This link joins the shoulder of a palletizing robot to its elbow, 1,210 mm away. Datum: shoulder axis and the link's middle plane, in mm.

- Near side: gearbox output face at −145, 224 spigot, eighteen M16 on a 180 circle. An emergency stop brings 24,500 N m. The gearbox case, 284 across, begins at −152.
- Far side: a 220 × 270 × 24 bearing between +104 and +128.
- A crank swings between these supports. It is 100 thick, and 120 at its pin, 510 out; the pin's flange and end reach −68 and +73. It folds to 10° from the link's line, at the link's back. Its far ear runs on to 704 out and carries a counterweight, whose pad crosses the link's far wall when the crank is folded. The weight itself swings outside the link, from +112.
- Elbow: a forearm hub 180 wide, on a 70 shaft.
- Turret cheeks stand at ±212.
- Two buffers, at radius 194 and −178, must stop the link at −8° and 141° above horizontal. Their faces lie at −152° and 157°.
- Two more buffers, 25 high, are screwed to the link's back. One stops the crank at 9° from the link's line, the other the forearm's tail when the elbow has opened to 173°.
- Nine lines in a 37 bundle run to the elbow, protected.
- 300 a year.

Torque enters at one side only, so the link wants a closed box that resists twist. Legs, box, fork and stops in one piece, 300 times a year, point to a cored sand casting. Ductile iron takes the shock of emergency stops.

The beam tapers from 260 × 230 mm at the foot to 172 × 164 mm below the fork. Its walls are 14 mm, growing to 22 mm at the fork. The legs stand 110 mm apart, which leaves 5 mm on either side of the crank. The back has a trough into which the crank folds, and an 18 mm floor under it closes the box again.

The near leg is bored to 292 mm and clears the gearbox case by 4 mm. It also carries the stop sector, whose ends lie at −144° and 16° from the link's line, so each meets its buffer at the limit asked for. The fork's ears leave 4 mm beside the forearm's hub. The lines enter by a 110 × 60 mm port in the far side and run inside the box.

The part in CadQuery (millimetres):

```python
"""Lower arm."""

import math
import cadquery as cq

LOWER_ARM = 1210
TAIL = 510
TAIL_BEND = 9
ELBOW_RANGE, OVERRUN = (19, 172), 1  # the angle inside the elbow; a buffer is met so far past a limit
DRAFT, LEAD_IN, THROUGH = 1.5, 0.8, 4.5  # a tap runs out of its hole by THROUGH
PRESS = 0.03
DOWEL, DOWEL_OUT, ZERO_PIN = (10, 30), 10, 10  # ISO 2338 dowels and how far they stand out; the pin by which an axis is zeroed
PITCH = {3: 0.5, 4: 0.7, 5: 0.8, 6: 1, 8: 1.25, 10: 1.5, 12: 1.75, 16: 2, 20: 2.5}
DRAIN_D = 8
ZERO_TAB = 140
ZERO_LEAN = 130
OUTPUT_Y = 145
CASE_BODY = 284
OUTPUT_D = 224
OUTPUT_BOLTS = (180, 18)
OUTPUT_DOWEL = (0, 72)
OUTLET_R, OUTLET_ANGLE, OUTLET_DEEP = 72, 110, 22  # old grease leaves each output between two screws, so deep into the link that it drives
ARM_ROWS = [(20, 130, -160, 70, 20), (110, 127, -170, 64, 20), (290, 116, -153, 60, 20), (580, 101, -134, 60, 20), (860, 86, -110, 54, 18),
            (935, 88, -112, 49, 16), (1030, 122, -126, 40, 12), (1110, 122, -110, 40, 12), (1215, 122, -80, 56, 12)]
ARM_WALL, LEG_D, LEG_GAP, NEAR_LEG, FAR_LEG = 14, 330, 55, 208, 140
SECTOR_R, SECTOR_THICK, SECTOR_ENDS, SECTOR_HOLES = 218, 60, (-144, 16), (200, 7, -17, -15)  # holes: radius, count, first, step
FORK_GAP, FORK_ROOT, FORK_FACE, FORK_D = 94, 868, 130, 170
LEG_BEARING_Y, LEG_ROOT, ARM_BOSS, PAD_HOLES, CABLE_PORT = 104, 128, (284, -34), (44, 4, 45), (420, -84)
FORK_WALL, FORK_BACK, FOLD_STOP, FLOOR_WALL = 22, 985, 330, 18
SADDLE_R = (138, 160)
SADDLE_SCREWS = (30, 105, 180)
LOOP_Y = 178
NECK_WIDE = 60
CRANK_DEEP = (92, 46)
ELBOW_D = 70
ELBOW_BOLTS = (140, 4, 45)
B61844 = (220, 270, 24)
BUFFER, SHORT_BUFFER = (60, 50, 12, 20), 25  # diameter, height, stud, its length; height at the elbow
BUNDLE = (35, 35)
CLIP_WALL = 3
CLIP_LEG = 9


def polar(radius, angle, about=(0, 0)):
    return about[0] + radius * math.cos(math.radians(angle)), about[1] + radius * math.sin(math.radians(angle))


def circle_of(d, count, first=0):
    return [polar(d / 2, first + 360 * k / count) for k in range(count)]


OUTLET = polar(OUTLET_R, OUTLET_ANGLE)


def near(y, x=0, z=0):
    return cq.Plane((x, y, z), (1, 0, 0), (0, -1, 0))


def far(y, x=0, z=0):
    return cq.Plane((x, y, z), (1, 0, 0), (0, 1, 0))


def up(z, x=0, y=0):
    return cq.Plane((x, y, z), (1, 0, 0), (0, 0, 1))


def front(x, y=0, z=0):
    return cq.Plane((x, y, z), (0, 1, 0), (1, 0, 0))


def both_sides(y, x=0, z=0):
    return near(-y, x, z), far(y, x, z)


def outline(plane, corners):
    """A closed wire through corners (u, v) or (u, v, radius), ready to extrude."""
    face = cq.Face.makeFromWires(cq.Wire.makePolygon([cq.Vector(c[0], c[1], 0) for c in corners], close=True))
    for radius in sorted({c[2] for c in corners if len(c) > 2}):
        spots = [c[:2] for c in corners if c[2:] == (radius,)]
        face = face.fillet2D(radius, [v for v in face.Vertices() if any(math.dist(spot, v.toTuple()[:2]) < 0.001 for spot in spots)])
    return cq.Workplane(plane).add(face.outerWire().moved(cq.Location(plane))).toPending()


def mirrored(half):
    """Corners (u, v, ...) and their mirror images across the u axis."""
    return half + [(u, -v, *rest) for u, v, *rest in half[::-1]]


def oblong(plane, long, wide, radius):
    return cq.Workplane(plane).placeSketch(cq.Sketch().rect(long, wide).vertices().fillet(radius))


def boss(face, d, depth, edge=0):
    """A drafted round boss, d across at its face."""
    base = d / 2 + depth * math.tan(math.radians(DRAFT))
    round_boss = cq.Workplane(obj=cq.Solid.makeCone(base, d / 2, depth, cq.Vector(0, 0, -depth)))
    if edge:
        round_boss = round_boss.edges(">Z").fillet(edge)
    return cq.Workplane(obj=round_boss.val().moved(cq.Location(face)))


def blended(body, radius):
    """A cast body with its inside corners filleted."""
    solid = body.solids().val()

    def inside_corner(edge):
        middle = edge.positionAt(0.5)
        normals = [face.normalAt(middle).normalized() for face in edge.ancestors(solid, "Face").Faces()]
        a, b = normals[0], normals[-1]
        # between the two faces of an inside corner there is metal on either side
        return a.cross(b).Length > 0.3 and solid.isInside(middle + (a - b) * 0.05)

    return cq.Workplane(obj=solid).edges().filter(inside_corner).fillet(radius)


def eased(rows, step):
    """Rows at even steps, on curves through the given ones that never overshoot them."""
    rates = [[(v - u) / (b[0] - a[0]) for u, v in zip(a, b)] for a, b in zip(rows, rows[1:])]
    slopes = [rates[0], *([2 * p * q / (p + q) if p * q > 0 else 0 for p, q in zip(a, b)] for a, b in zip(rates, rates[1:])), rates[-1]]
    count, result = round((rows[-1][0] - rows[0][0]) / step), []
    for i in range(count + 1):
        x = rows[0][0] + (rows[-1][0] - rows[0][0]) * i / count
        k = max(j for j in range(len(rows) - 1) if rows[j][0] <= x)
        h = rows[k + 1][0] - rows[k][0]
        t = (x - rows[k][0]) / h
        result.append([(1 + 2 * t) * (1 - t) ** 2 * a + t * (1 - t) ** 2 * h * p + t * t * (3 - 2 * t) * b + t * t * (t - 1) * h * q
                       for a, b, p, q in zip(rows[k], rows[k + 1], slopes[k], slopes[k + 1])])
    return result


def beam(rows, step, wall=0, between=(-math.inf, math.inf)):
    """A box beam along x, drafted from y = 0; with a wall, the room inside it."""
    sections = []
    for x, half, low, high, radius in eased(rows, step):
        if between[0] <= x <= between[1]:
            half, low, high, radius = half - wall, low + wall, high - wall, max(radius - wall, 6)
            lean = half * math.tan(math.radians(DRAFT))
            sections.append(outline(front(x), [(0, low), (half, low + lean, radius), (half, high - lean, radius),
                                               (0, high), (-half, high - lean, radius), (-half, low + lean, radius)]).val())
    return cq.Workplane(obj=cq.Solid.makeLoft(sections))


class Cut:
    def __init__(self, name, kind, face, d=0, depth=0, spots=((0, 0),), pitch=None):
        self.name, self.kind, self.face = name, kind, face
        self.d, self.depth, self.spots, self.pitch = d, depth, spots, pitch


def machine(body, cuts):
    """Takes the features out of the body."""
    holes = []
    for cut in cuts:
        r, deep = (cut.d - PRESS * (cut.kind == "fit")) / 2, -cut.depth
        if cut.kind == "tap":
            pitch = cut.pitch or PITCH[cut.d]
            side = [(r, 0), (r, deep), (r - pitch / 2, deep), (r - pitch / 2, deep - 3 * pitch)]
        elif cut.kind in ("seat", "fit"):
            side = [(r + LEAD_IN, 0), (r, -LEAD_IN), (r, deep)]
        else:
            side = [(r, 0), (r, deep)]
        end = (0, side[-1][1] - 0.6 * r * (cut.kind == "blind"))
        tool = cq.Workplane("XZ").polyline([(0, 0), *side, end]).close().revolve(360, (0, 0, 0), (0, 1, 0)).val()
        holes += [tool.moved(cq.Location(cut.face) * cq.Location(cq.Vector(*spot, 0))) for spot in cut.spots]
    return body.cut(cq.Workplane().newObject(holes))


def clamping(face, depth, spots, d=8):
    """Holes by which a large piece is screwed to the mill's fixture"""
    return Cut("clamping holes", "clamp", face, d, depth, spots)


def dowel_seat(face, spots=((0, 0),)):
    """Holes into which dowels are pressed"""
    return Cut("dowel seat", "ream", face, DOWEL[0], DOWEL[1] - DOWEL_OUT, spots)


def outlet_port(face, radius):
    """Where the old grease of a reducer leaves the hub that is screwed to its output by this face."""
    way = face.toWorldCoords((*polar(1, OUTLET_ANGLE), 0)) - face.origin
    return cq.Plane(face.origin - face.zDir * OUTLET_DEEP + way * radius, face.zDir, way)


def grease_outlet(face, port):
    """Two drillings that meet, and the plug's thread"""
    return [Cut("grease outlet", "blind", face, DRAIN_D, OUTLET_DEEP + 4, [OUTLET]),
            Cut("grease outlet", "blind", port, DRAIN_D, round((port.origin - face.origin).dot(port.zDir), 1) - OUTLET_R + 5), Cut("outlet plug", "tap", port, 10, 10, pitch=1)]


def clip_loop(size=BUNDLE):
    """The middle of a P-clip's loop, from its screw."""
    return -size[0] / 2 - CLIP_LEG, 0, size[1] / 2 + CLIP_WALL


def clip_seat(loop, to_screw, normal, size=BUNDLE):
    """The seat of the P-clip whose loop lies at that point."""
    turned_so = cq.Plane(loop, to_screw, normal)
    return cq.Plane(turned_so.toWorldCoords(tuple(-c for c in clip_loop(size))), to_screw, normal)


def slope(angle, radius=1, y=0):
    """A direction, or a point, in a link's own plane."""
    x, z = polar(radius, angle)
    return x, y, z


FOLDED = ELBOW_RANGE[0] - OVERRUN - TAIL_BEND  # the crank against the arm, when its edge lands on the fold buffer
CRANK_TAPER = math.degrees(math.atan((CRANK_DEEP[0] - CRANK_DEEP[1]) / TAIL))


def under_crank(along, below):
    """A point of the arm, measured along the folded crank's edge and from it."""
    return polar(below, FOLDED + CRANK_TAPER - 90, polar(along, FOLDED + CRANK_TAPER, polar(CRANK_DEEP[0], FOLDED - 90)))


FOLD_X, FOLD_Z = under_crank(FOLD_STOP, SHORT_BUFFER)
ARM_BUFFERS = [up(59, LOWER_ARM - 340), cq.Plane((FOLD_X, 0, FOLD_Z), slope(FOLDED + CRANK_TAPER), slope(FOLDED + CRANK_TAPER + 90))]
ARM_PAD, ARM_OUTLET = near(-160, *ARM_BOSS), outlet_port(near(-OUTPUT_Y), LEG_D / 2 - 0.5)
SADDLE_SPOTS = [polar(sum(SADDLE_R) / 2, -angle) for angle in SADDLE_SCREWS]
ARM_CLIPS = [clip_seat(slope(7, SADDLE_R[1] + 19, LOOP_Y - 9.5), slope(7), (0, 1, 0)), clip_seat((306, 150, -82), (0, 0, 1), (0, 1, 0)), clip_seat((870, 0, -63), (0, 1, 0), slope(-67))]
LOWER_ARM_CUTS = [
    *[Cut("harness clip", "tap", seat, 6, 14) for seat in ARM_CLIPS],
    Cut("saddle screws", "tap", far(FAR_LEG), 6, 14, SADDLE_SPOTS),
    Cut("reducer pocket", "bore", near(-NEAR_LEG), CASE_BODY + 8, NEAR_LEG - OUTPUT_Y - 4),
    Cut("output register", "seat", near(-OUTPUT_Y - 4), OUTPUT_D, 4),
    Cut("output screws", "tap", near(-OUTPUT_Y), 16, 35, circle_of(*OUTPUT_BOLTS)),
    dowel_seat(near(-OUTPUT_Y), [OUTPUT_DOWEL]),
    *grease_outlet(near(-OUTPUT_Y), ARM_OUTLET),
    Cut("shoulder's zero pin", "ream", near(-NEAR_LEG), ZERO_PIN, 20, [polar(SECTOR_HOLES[0], ZERO_TAB - ZERO_LEAN)]),
    Cut("stop dog holes", "tap", near(-NEAR_LEG), 12, 22, [polar(SECTOR_HOLES[0], SECTOR_HOLES[2] + k * SECTOR_HOLES[3]) for k in range(SECTOR_HOLES[1])]),
    Cut("elbow shaft flange", "tap", near(-FORK_FACE, LOWER_ARM), 8, 18, circle_of(*ELBOW_BOLTS)),
    Cut("leg bearing seat", "fit", far(FAR_LEG), B61844[1], FAR_LEG - LEG_BEARING_Y),
    *[Cut("elbow shaft bore", "seat", face, ELBOW_D, FORK_FACE - FORK_GAP) for face in both_sides(FORK_FACE, LOWER_ARM)],
    *[Cut("buffer stud", "tap", seat, BUFFER[2], BUFFER[3] + THROUGH) for seat in ARM_BUFFERS],
    *[clamping(face, 70, [(0, 0)]) for x, z in circle_of(*PAD_HOLES)[:2] for face in both_sides(-ARM_PAD.origin.y, ARM_BOSS[0] + x, ARM_BOSS[1] + z)],
    Cut("dress pack holes", "tap", ARM_PAD, 8, 20, circle_of(*PAD_HOLES)[2:]),
    *[clamping(face, 60, [(0, 0)]) for at in ((1100, -50), (1000, 8)) for face in both_sides(FORK_FACE, *at)],
]


def lower_arm_body():
    sector = boss(near(-NEAR_LEG), 2 * SECTOR_R - 2, SECTOR_THICK).intersect(
        outline(near(0), [(0, 0), *(polar(400, a) for a in (SECTOR_ENDS[0], -90, -30, SECTOR_ENDS[1]))]).extrude(300))
    arm = (
        beam(ARM_ROWS, 32)
        .union(boss(near(-NEAR_LEG), LEG_D - 6, NEAR_LEG - LEG_GAP + 5))
        .union(boss(far(FAR_LEG), LEG_D - 2, FAR_LEG - LEG_GAP + 5, 6))
        .union(sector)
    )
    for face in both_sides(FORK_FACE, LOWER_ARM):
        arm = arm.union(boss(face, FORK_D, FORK_FACE - FORK_GAP + 5))
    arm = (
        arm.union(boss(ARM_PAD, 88, 55, 5))
        .union(boss(ARM_CLIPS[0], 28, 44, 3))
        .union(boss(ARM_CLIPS[1], 28, 22, 3))
        .union(oblong(ARM_BUFFERS[0], BUFFER[0] + 6, BUFFER[0] + 6, BUFFER[0] / 2).extrude(-14, taper=-8))
    )
    return (
        blended(arm, 3)
        .union(outline(near(-112), [(945, 4, 6), (1020, -4, 6), (1020, 28, 6), (945, 26, 6)]).extrude(-36, taper=-DRAFT))  # pad at the fork's shoulder
        .union(boss(near(-140, 166, -128), 30, 30, 4))
    )


def lower_arm_room():
    room = (
        beam(ARM_ROWS, 32, ARM_WALL, (170, 930))
        # the walls thicken toward the fork
        .intersect(outline(up(-200), mirrored([(0, 130), (680, 86), (FORK_ROOT, 86 - FORK_WALL), (1000, 86 - FORK_WALL)])).extrude(400))
        .intersect(outline(near(200), [(0, -200), (660, -122), (FORK_ROOT, FORK_WALL - 110), (1000, FORK_WALL - 110),
                                       (1000, 20), (FORK_ROOT, 54 - FORK_WALL), (660, 50), (0, 80)]).extrude(400))
        .union(outline(up(-240), mirrored([(-260, LEG_GAP), (LEG_ROOT, LEG_GAP, 30)])).extrude(480))  # between the legs
        # the crank folds into a trough in the arm's back, whose floor closes the box
        .union(outline(up(-20), mirrored([(60, LEG_GAP), (380, LEG_GAP, 30), (430, 76, 30), (590, 76, 200), (735, 66, 12)])).extrude(160))
        .union(outline(up(-92), mirrored([(60, LEG_GAP), (200, LEG_GAP)])).extrude(90))
        .union(oblong(front(100, 0, -122), 50, 22, 10).extrude(100))  # core print and drain
        .cut(outline(near(140), [under_crank(104, SHORT_BUFFER), (*under_crank(400, SHORT_BUFFER), 60), (550, -8, 100), (790, 66), (790, 66 - FLOOR_WALL), (553, -8 - FLOOR_WALL, 100),
                                 (*under_crank(400, SHORT_BUFFER + FLOOR_WALL), 60), under_crank(104, SHORT_BUFFER + FLOOR_WALL)]).extrude(280))
        .union(outline(near(40), [(490, 66), (566, 24, 60), (708, 42, 30), (730, 66)]).extrude(-90))  # room for the counterweight's pad
    )
    fork = [(FORK_ROOT, 86 - FORK_WALL, 56), (935, 86 - FORK_WALL + 2, 60), (1035, FORK_GAP, 60), (1340, FORK_GAP)]
    fork_room = outline(up(-200), mirrored(fork)).extrude(400).cut(
        outline(up(16), mirrored([(800, 130), (FORK_BACK + 70, 130), (FORK_BACK + 70, FORK_GAP + 4), (FORK_BACK, 66, 50)])).extrude(100))
    return (
        room.union(fork_room)
        .union(boss(near(-100), 250, 50, 20))  # recess in the near leg
        .union(boss(far(FAR_LEG + 40), B61844[1] - 24, FAR_LEG + 40 - LEG_GAP + 2))
        .union(oblong(far(FAR_LEG + 20, *CABLE_PORT), 110, 60, 29).extrude(-90))  # cable entry
        .union(oblong(up(0, FORK_BACK), 136, NECK_WIDE, NECK_WIDE / 2 - 1).extrude(100))  # room for the harness's bow when the elbow folds
        .cut(boss(ARM_CLIPS[2], 22, 96, 2))
    )


body = lower_arm_body()
room = lower_arm_room()

casting = machine(body.cut(room), LOWER_ARM_CUTS)

result = casting
```
